This tool turns down the rim of a bracket's wing in 1.2 mm mild steel. It is fixed, and a sprung clamp plate moves past it. One a year.

Plan datum: die exit end and strip centre line. The lower die asks for this outline, x/y: 139/-84, 179/-84, 179/-117, 174/-122, 151/-122, 139/-110. A 28 mm punch plate has a wire-cut seat to match, 0.01 mm larger all round.

The tool stands on a hard 12 mm plate with a thick C45 base behind it. From that hard plate, the clamped strip lies at 93 mm and must be pushed 12 mm further. The clamp face rests at 107 mm and the tool must stay behind it.

Side thrust at the tip is 5 kN toward -y. The setter must be able to change the tool from the face, with everything else in place.

Height follows from the strip: 93 + 12 = 105 mm, which rests 2 mm behind the clamp face.

The tool is a cantilever, 77 mm out of its seat. 5 kN gives 385 N m; with the cut corners and screw holes taken off, the section modulus is about 7,700 mm3, so the stress is near 50 MPa. Strength is easy. Strip dragging over the edge is what wears it, hence D2, hardened. The top edge has a 1.5 mm radius for the strip to draw over.

The wire cuts the outline after hardening, true to the seat, with one section all the way up and 2 mm corners.

To come out from the face, it is held by two M8 screws reaching through into the base. Their heads sit 42 mm down in 14 mm bores, which leave at least 4 mm of wall. A third M8 thread in the top takes a puller, since a seat this close will not let go by hand.

The part in FreeCAD (millimetres):

```python
"""Front flange punch."""

import FreeCAD as App
import Part
from FreeCAD import Vector

FRONT = -1


def on(side, points):
    """Places or corners of the rear side, put on the given side."""
    return [(x, side * y) for x, y in points]


TRAVEL = 14
RESERVE = 4  # left behind the strippers at the bottom of the stroke, for sharpening, thick strip or a slug
GAP = TRAVEL + RESERVE
SHOE_T = 45
BACKING_T = 12
PUNCH_PLATE_T = 28
STRIPPER_T, PAD_T = 31, 30
FORM_BACKING_Z = SHOE_T
FORM_PLATE_Z = FORM_BACKING_Z + BACKING_T
FORM_PUNCH_Z = FORM_PLATE_Z + PUNCH_PLATE_T
CARRIER_Z = FORM_PUNCH_Z + GAP
PAD_Z = CARRIER_Z + STRIPPER_T
FACE_Z = PAD_Z + PAD_T
WORK_Z = FACE_Z - TRAVEL  # the strip's near face at the bottom of the stroke
REACH = 12
FORM_H = WORK_Z + REACH - FORM_PLATE_Z
FORM_GRIP = 63

# A forming punch of the rear side: it stands on the backing plate, in a seat through the punch plate, and passes through the carrier.
FORM_R, FORM_EDGE_R = 2, 1.5
corners = [(139, 84), (179, 84), (179, 117), (174, 122), (151, 122), (139, 110)]
screws = [(151, 99), (166, 111)]
puller = [(169, 95)]  # a thread by which it is drawn out of its seat

# M8, for the screws and the puller
THREAD_PITCH = 1.25
TAP_DRILL = 6.8
CLEARANCE = 9
COUNTERBORE = 14
TAP_D, TAP_DEPTH = 8, 16


def holes(d, at, z, depth):
    """Cylinders that stand on the height z."""
    return [Part.makeCylinder(d / 2, depth, Vector(x, y, z)) for x, y in at]


def forming_tool(corners, height):
    """A block. The strip is drawn over the radius round its top."""
    points = [Vector(x, y, 0) for x, y in corners]
    block = Part.Face(Part.makePolygon(points + points[:1])).extrude(Vector(0, 0, height))
    upright = [e for e in block.Edges if e.BoundBox.ZLength > height / 2]
    block = block.makeFillet(FORM_R, upright)
    rim = [e for e in block.Edges if e.CenterOfMass.z > height - 0.01]
    return block.makeFillet(FORM_EDGE_R, rim)


side = FRONT
screws = on(side, screws)
puller = on(side, puller)

punch = forming_tool(on(side, corners), FORM_H)

drill_depth = TAP_DEPTH + 3 * THREAD_PITCH
chart = [
    *holes(CLEARANCE, screws, 0, FORM_GRIP + 1),
    *holes(COUNTERBORE, screws, FORM_GRIP, FORM_H - FORM_GRIP),
    *holes(TAP_DRILL, puller, FORM_H - drill_depth, drill_depth),
    *holes(TAP_D, puller, FORM_H - TAP_DEPTH, TAP_DEPTH),
]
for hole in chart:
    punch = punch.cut(hole)

result = punch.removeSplitter()
Part.show(result)
```
